This part holds the right-hand end of a finned coil in an air conditioner, stops air slipping past the fins, and keeps the drain pan from rising. Heights are from the unit's underside and distances forward from the partition behind the coil.

Twelve 10 mm copper tubes pass through at right angles: six at 149 mm forward, 46 to 206 mm high, and six at 121.3 mm forward, 30 to 190 mm high, all 32 mm apart. The partition offers 4 mm screws from behind at 70 and 200 mm high, 11 mm outward of the coil's end. The pan's rim is 46 mm high, its walls lie 11 to 13.5 and 200.5 to 203 mm forward, and its floor is 12 mm high here. Foam under the casing's top starts at 221 mm. A cover is screwed on from the coil side, 201 mm forward and 130 mm high. It carries half of a 4 kg coil, in damp air; 20,000 a year.

Half the coil is only 20 N, so 0.8 mm galvanised steel is enough, and the zinc suits the damp. One progressive die pierces all twelve holes together, which keeps their pitch true to the fins.

The sheet stands along the air path, from 212 mm forward back to the partition, where a 20 mm flange turns outward for the two screws. Its top is at 224.2 mm, so it presses 3 mm into the foam and closes the gap there.

The lowest tube is 30 mm up, below the pan's rim, so the sheet has to reach into the pan. A tongue 176 mm wide goes down to 17 mm, between the pan's walls and clear of its floor. The shoulders left at 46 mm on both sides of the tongue sit over the rim and hold the pan down.

Tube holes are 10 mm, and the tubes are expanded into them. Screws from partition and cover cut their threads in 3 mm pilot holes.

The model, in FreeCAD:

```python
"""Right tube sheet. x runs right from the unit's middle, y back from its front and z up from its underside;
the partition's face is at y = 215, so a distance forward from it is 215 - y."""

import FreeCAD as App
import Part
from FreeCAD import Vector
from math import radians, sin

HEIGHT = 230
T = 0.8  # sheet: panels
BEND = 1.25  # inside radius, in thicknesses
CORNER = 3
OPEN_R = 254
DECK = 215  # partition, at the seam of the underside
FOAM = 5
PILOT = 3
PAN_Y = (12, 204)
PAN_TOP = 46
TUBE_D = 10
TUBE_PITCH = 32
TUBES_HIGH = 6
FIN_Z = 17
ROW_PITCH = TUBE_PITCH * sin(radians(60))
COIL_Y = 66
GAS_Z = 206
CEILING = HEIGHT - T - FOAM  # top of fins and tube sheets, which squeeze the lining to this
ROWS = [[(COIL_Y + row * ROW_PITCH, GAS_Z - (k + row / 2) * TUBE_PITCH) for k in range(TUBES_HIGH)] for row in (0, 1)]
SCREWS = {
    "coil": [(OPEN_R + 12, z) for z in (70, 200)],  # x, z
    "reveal": [(14, 130)],  # y, z
}

x = OPEN_R + T  # inner face of the tube sheet
inner = BEND * T
outer = inner + T

# sheet with its rear flange
bend = Vector(x + outer, DECK - outer, PAN_TOP)  # centre of the bend
middle = Vector(-sin(radians(45)), sin(radians(45)), 0)
p1 = Vector(x, CORNER, PAN_TOP)
p2 = Vector(x, DECK - outer, PAN_TOP)
p3 = Vector(x + outer, DECK, PAN_TOP)
p4 = Vector(x + 20, DECK, PAN_TOP)
p5 = Vector(x + 20, DECK - T, PAN_TOP)
p6 = Vector(x + outer, DECK - T, PAN_TOP)
p7 = Vector(x + T, DECK - outer, PAN_TOP)
p8 = Vector(x + T, CORNER, PAN_TOP)
profile = Part.Wire([
    Part.LineSegment(p1, p2).toShape(),
    Part.Arc(p2, bend + middle * outer, p3).toShape(),
    Part.LineSegment(p3, p4).toShape(),
    Part.LineSegment(p4, p5).toShape(),
    Part.LineSegment(p5, p6).toShape(),
    Part.Arc(p6, bend + middle * inner, p7).toShape(),
    Part.LineSegment(p7, p8).toShape(),
    Part.LineSegment(p8, p1).toShape(),
])
part = Part.Face(profile).extrude(Vector(0, 0, CEILING - PAN_TOP))

# tongue down into the pan
tongue = Part.makeBox(T, PAN_Y[1] - PAN_Y[0] - 16, PAN_TOP - FIN_Z, Vector(x, PAN_Y[0] + 8, FIN_Z))
part = part.fuse(tongue).removeSplitter()

# tube holes
holes = [
    Part.makeCylinder(TUBE_D / 2, 4 * T, Vector(x - 2 * T, y, z), Vector(1, 0, 0))
    for y, z in ROWS[0] + ROWS[1]
]

# screw holes
holes += [
    Part.makeCylinder(PILOT / 2, 4 * T, Vector(x - 2 * T, y, z), Vector(1, 0, 0))
    for y, z in SCREWS["reveal"]
]
holes += [
    Part.makeCylinder(PILOT / 2, 4 * T, Vector(screw_x, DECK - 2 * T, z), Vector(0, 1, 0))
    for screw_x, z in SCREWS["coil"]
]
part = part.cut(holes)

result = part
Part.show(result)
```
